On the outside of an interior door, a cover has to hide a cast backing piece and the 54 mm hole behind it, keep a satin brass look under wet hands and cleaners, and let the lever turn 52 degrees either way; 200,000 are needed a year. Measured from the door's face on the lever's axis, the casting is 63.6 mm across, its top rises at 22 degrees from 4.6 mm high at the rim to 11.0 mm at radius 16, and a bearing 24.6 mm across stands up to 21.5 mm, where the lever's hub begins, 23 mm across and slowly widening. At the door's face the casting's rim has two notches for holding the cover, at -27 and 153 degrees, each 3.4 mm wide, 0.8 mm high and 0.8 mm deep.

A brass look that must survive handling is simplest in brass itself: C260 sheet, 0.61 mm thick, drawn, brushed and lacquered.

The cover is 65 mm across, which overlaps the hole by 5.5 mm all round and leaves 0.09 mm round the casting. Its cone lies on the casting's 22 degree face, so a knock is backed by metal. From there a neck rises to 23 mm and turns in to a 25 mm mouth, which just passes the bearing and clears the hub by about 0.7 mm.

Drawing asks for soft corners: 1.5 mm outside at rim and lip, and an 8 mm blend where cone meets neck. The mouth is pierced after drawing, so that the draw doesn't distort it.

Two places on the rim, 3 mm wide and 0.8 mm high, are staked into the notches. They hold the cover on and stop it turning, with no screw to be seen.

The part in OpenSCAD (millimetres):

```openscad
// Outside rose.

$fn = 96;

ROSE_R = 32.5;
ROSE_RIM = 5;
ROSE_SLOPE = 22;
ROSE_H = 23;
KNEE_R = 16;
KNEE_BLEND = 8;
NECK_R = 13.9;
MOUTH_R = 12.5;
ROSE_T = 0.61;
STAKE_ANGLE = 27;
STAKE_W = 3;
STAKE_H = 0.8;
LINER_R = 31.8;

staked = true;

// Height of the rose's cone at radius r.
function cone(r) = ROSE_RIM + (ROSE_R - r) * tan(ROSE_SLOPE);

// rounds the outer corners
module round_outer(r) {
    offset(r = r) offset(delta = -r) children();
}

// rounds the inner corners
module round_inner(r) {
    offset(r = -r) offset(delta = r) children();
}

module outline() {
    round_outer(2.4 * ROSE_T)
        round_inner(KNEE_BLEND)
            polygon([
                [0, -5],
                [ROSE_R, -5],
                [ROSE_R, ROSE_RIM],
                [KNEE_R, cone(KNEE_R)],
                [NECK_R, ROSE_H],
                [0, ROSE_H]
            ]);
}

// section of the skin, open at the base and the mouth
module profile() {
    intersection() {
        difference() {
            outline();
            offset(delta = -ROSE_T) outline();
        }
        translate([MOUTH_R, 0]) square([ROSE_R, 2 * ROSE_H]);
    }
}

module stakes() {
    for (a = [0, 180])
        rotate(a - STAKE_ANGLE)
            translate([LINER_R - 0.2, 0, STAKE_H / 2])
                cube([1, STAKE_W, STAKE_H], center = true);
}

module rose() {
    rotate_extrude($fn = 180) profile();
    if (staked) stakes();
}

rose();
```
